Body of a two-circuit brake master cylinder, 100,000 a year, 170 bar, DOT 4. Stations run forward from the open end.

- Booster: 36.4 hole, face at 8, two M8 studs 80 apart with 10 mm collars 1 high; an O-ring seals there.
- Two 21.94 pistons; the front one's nose stops at 109.5.
- Four seals, 22 by 29 and 4 long, start near 7.5, 31, 73 and 86. Reservoir fluid enters between the first and second, and between the third and fourth. The chambers ahead of the second and fourth each feed an M10 x 1 flared pipe on one side.
- A cup with a 29.7 rim, 0.8 thick, closes the mouth behind a 30 mm snap ring of 2 mm wire.
- The reservoir's two grommets need 17 mm sockets, 10 deep, at 33 and 76, their face 29 above the axis. A 4 mm cross pin holds it at 54.5, 24 up.

The body combines bosses, a flange and a precise bore, so it is gravity die cast in A356 with 2° of draft, then turned, milled and drilled. It needs T6 before machining, because the pressure works on a wall cut by seal grooves. There 4.5 mm remains, and the hoop stress is 17 × (19² + 14.5²) / (19² − 14.5²) = 64 MPa.

The bore is 22 mm in a 38 mm barrel, and the closed end keeps 6 mm where the gate is faced off. Seal grooves are 4.5 mm wide, which gives the seals room. Between them the bore is relieved, so fluid reaches every port round the pistons.

Two 4 mm drillings lead from the sockets to 27.5 and 81.5, between the right pairs of seals. The outlets stand at 50 and 99. A 36 mm spigot centres the body in the booster. The flange is 10 mm thick, and its stud holes are countersunk to 12 mm to clear the collars.

CAD program (FreeCAD, mm):

```python
"""Cylinder body."""

import FreeCAD as App
import Part
from FreeCAD import Vector
from math import atan2, cos, pi, radians, sin, sqrt, tan

STROKE = 32
M8_CLEAR = 9
PILOT_R = 18
PILOT_L = 8
STUD_SPAN = 80
STAKE_SINK = 12
FRONT_STUDS = [(x * STUD_SPAN / 2, 0) for x in (-1, 1)]
PISTON_GAP = STROKE / 2
BORE_R, RELIEF_R, BODY_R, BODY_L, FLANGE_T, FLANGE_H = 11, 11.8, 19, 117, 10, 30
FLANGE = [(-STUD_SPAN / 2 - 26, 0, 11), (0, -FLANGE_H, 27), (STUD_SPAN / 2 + 26, 0, 11), (0, FLANGE_H, 27)]
GLAND_R = 14.5
GLAND_W = 4.5
GLANDS = [7.5, 31, 73, 86]
PRIMARY_NOSE = 38.5
SECONDARY_L = 39
SECONDARY_NOSE = PRIMARY_NOSE + PISTON_GAP + SECONDARY_L
BORE_L = SECONDARY_NOSE + PISTON_GAP
RELIEFS, REFILL_R, REFILLS = [(20, 30), (35, 70), (79, 85), (90, 104)], 11.05, [(z - 2, z + 1) for z in GLANDS[1::2]]  # fluid passes the land behind each pressure cup
BORE_GROOVES = sorted([*((z, z + GLAND_W, GLAND_R) for z in GLANDS), *((*span, RELIEF_R) for span in RELIEFS), *((*span, REFILL_R) for span in REFILLS)])
SNAP_D = 30
SNAP_WIRE = 2
SNAP_Z = 2.2
SNAP_GROOVE = 2.2
KEEPER_T = 0.8
KEEPER_Z = SNAP_Z + SNAP_WIRE / 2
KEEPER_SEAT = KEEPER_Z + KEEPER_T + 0.1
INLETS, FEEDS, FEED_D, BOSS_R, BOSS_H, SOCKET_D, SOCKET_H = [33, 76], [27.5, 81.5], 4, 13.5, 29, 17, 10
OUTLETS, OUTLET_R, OUTLET_H, OUTLET_DEPTH, OUTLET_D = [50, 99], 10, 27, 8, 3  # M10 x 1 brake pipe ports
LUG_AT = sum(INLETS) / 2
LUG_W = 15
LUG_H = 24
LUG_PIN = 4
CAST_DRAFT, SPOT_D, GATE_FACE, DRILLED_D = 2, 19, 1.5, 21.7


def within(shape, low, high):
    """Selects the edges that lie wholly in the box from low to high."""
    box = App.BoundBox(*low, *high)
    return [edge for edge in shape.Edges if not edge.Degenerated and box.isInside(edge.BoundBox)]


def turned(profile):
    """Revolves a profile of (radius, z) points about the Z axis."""
    points = [Vector(r, 0, z) for r, z in [*profile, profile[0]]]
    return Part.Face(Part.makePolygon(points)).revolve(Vector(0, 0, 0), Vector(0, 0, 1), 360)


def cylinder_flange():
    """The flange, with draft on its front."""
    back, face, rise = PILOT_L, PILOT_L + FLANGE_T, FLANGE_H * tan(radians(CAST_DRAFT))
    top = face + rise + 1
    outline = Part.makePolygon([Vector(x, y, 0) for x, y, _ in [*FLANGE, FLANGE[0]]])
    flange = Part.Face(outline).extrude(Vector(0, 0, top))
    for x, y, radius in FLANGE:
        flange = flange.makeFillet(radius, within(flange, (x - 1, y - 1, -1), (x + 1, y + 1, top + 1)))
    side = [(-FLANGE_H, back), (FLANGE_H, back), (FLANGE_H, face), (0, face + rise), (-FLANGE_H, face), (-FLANGE_H, back)]
    side = Part.Face(Part.makePolygon([Vector(-STUD_SPAN, y, z) for y, z in side]))
    return flange.common(side.extrude(Vector(2 * STUD_SPAN, 0, 0)))


def boss_outline(y):
    """The outline of the inlet bosses and the lug between them, at height y."""
    inset = y * tan(radians(CAST_DRAFT))
    boss, half, blend = BOSS_R - inset, LUG_W / 2 - inset, 3 + inset
    side = half + blend
    reach = sqrt((boss + blend) ** 2 - side**2)
    touch = atan2(side, reach)
    low, high = INLETS[0] + reach, INLETS[1] - reach

    def arc(z, x, radius, start, end):
        angles = (start, (start + end) / 2, end)
        return Part.Arc(*[Vector(x + radius * sin(a), y, z + radius * cos(a)) for a in angles]).toShape()

    return Part.Wire([
        arc(INLETS[0], 0, boss, touch, 2 * pi - touch),
        arc(low, -side, blend, pi - touch, pi / 2),
        Part.makeLine(Vector(-half, y, low), Vector(-half, y, high)),
        arc(high, -side, blend, pi / 2, touch),
        arc(INLETS[1], 0, boss, touch - pi, pi - touch),
        arc(high, side, blend, -touch, -pi / 2),
        Part.makeLine(Vector(half, y, high), Vector(half, y, low)),
        arc(low, side, blend, -pi / 2, touch - pi),
    ])


def cylinder_casting():
    """The body's outside: the inlets point along +y, the outlets along +x."""
    step = PILOT_L + FLANGE_T / 2  # buried in the flange
    casting = turned([(0, 0), (PILOT_R - 1, 0), (PILOT_R, 1), (PILOT_R, step), (BODY_R, step), (BODY_R, BODY_L - 1), (0, BODY_L)])
    rim = within(casting, (-BODY_R - 1, -BODY_R - 1, BODY_L - 1.5), (BODY_R + 1, BODY_R + 1, BODY_L - 0.5))
    casting = casting.makeFillet(4, rim)

    for z in OUTLETS:
        outlet = Part.makeCylinder(OUTLET_R, OUTLET_H, Vector(0, 0, z), Vector(1, 0, 0))
        # keeps the outlet's seam clear of the body's
        casting = casting.fuse(outlet.rotated(Vector(0, 0, z), Vector(1, 0, 0), -90))
    edges = within(casting, (15, -OUTLET_R - 1, OUTLETS[0] - OUTLET_R - 1), (BODY_R + 1, OUTLET_R + 1, OUTLETS[1] + OUTLET_R + 1))
    casting = casting.makeFillet(2, [edge for edge in edges if not isinstance(edge.Curve, Part.Line)])

    bosses = Part.makeLoft([boss_outline(0), boss_outline(BOSS_H)], True, True)
    casting = casting.fuse(bosses)
    edges = within(casting, (-BOSS_R - 0.5, 12, INLETS[0] - BOSS_R - 0.5), (BOSS_R + 0.5, BODY_R + 1, INLETS[1] + BOSS_R + 0.5))
    casting = casting.makeFillet(2, edges)

    front = PILOT_L + FLANGE_T
    casting = casting.fuse(cylinder_flange())
    edges = within(casting, (-BODY_R - 1, -BODY_R - 1, front), (BODY_R + 1, BODY_R + 1, front + 2))
    return casting.makeFillet(1.5, edges)


bore = turned([(0, 0), (SNAP_D / 2, 0), (SNAP_D / 2, KEEPER_SEAT), (BORE_R + 0.6, KEEPER_SEAT), (BORE_R, KEEPER_SEAT + 1.5), (BORE_R, BORE_L - 0.5), (DRILLED_D / 2, BORE_L - 0.5),
               (DRILLED_D / 2, BORE_L), (0, BORE_L)])
for start, end, radius in [(SNAP_Z - SNAP_WIRE / 2, SNAP_Z - SNAP_WIRE / 2 + SNAP_GROOVE, (SNAP_D + SNAP_WIRE) / 2), *BORE_GROOVES]:
    bore = bore.fuse(Part.makeCylinder(radius, end - start, Vector(0, 0, start)))

body = cylinder_casting().cut(bore)
for x, y in FRONT_STUDS:
    body = body.cut(Part.makeCylinder(M8_CLEAR / 2, FLANGE_T + 2, Vector(x, y, PILOT_L)))
    body = body.cut(Part.makeCylinder(SPOT_D / 2, 2, Vector(x, y, PILOT_L + FLANGE_T)))
    body = body.cut(Part.makeCone(STAKE_SINK / 2, 0, STAKE_SINK / 2, Vector(x, y, PILOT_L)))
# where the gate is faced off
body = body.cut(Part.makeCylinder(SPOT_D / 2, GATE_FACE + 1, Vector(0, 0, BODY_L - GATE_FACE)))

for z in INLETS:
    body = body.cut(Part.makeCylinder(SOCKET_D / 2, SOCKET_H, Vector(0, BOSS_H, z), Vector(0, -1, 0)))
for z in FEEDS:
    body = body.cut(Part.makeCylinder(FEED_D / 2, BOSS_H, Vector(0, BOSS_H, z), Vector(0, -1, 0)))

inward = Vector(-1, 0, 0)
for z in OUTLETS:
    body = body.cut(Part.makeCylinder(9 / 2, OUTLET_DEPTH + 2, Vector(OUTLET_H, 0, z), inward))
    body = body.cut(Part.makeCylinder(10 / 2, OUTLET_DEPTH, Vector(OUTLET_H, 0, z), inward))
# seat for the pipe's flare
seat_x = OUTLET_H - OUTLET_DEPTH - 2
for z in OUTLETS:
    body = body.cut(Part.makeCone(9 / 2, 0, 9 / 2 / tan(radians(118 / 2)), Vector(seat_x, 0, z), inward))
    body = body.cut(Part.makeCylinder(OUTLET_D / 2, seat_x, Vector(seat_x, 0, z), inward))
body = body.cut(Part.makeCylinder(LUG_PIN / 2, 2 * OUTLET_H, Vector(OUTLET_H, LUG_H, LUG_AT), inward))

result = body
Part.show(result)
```
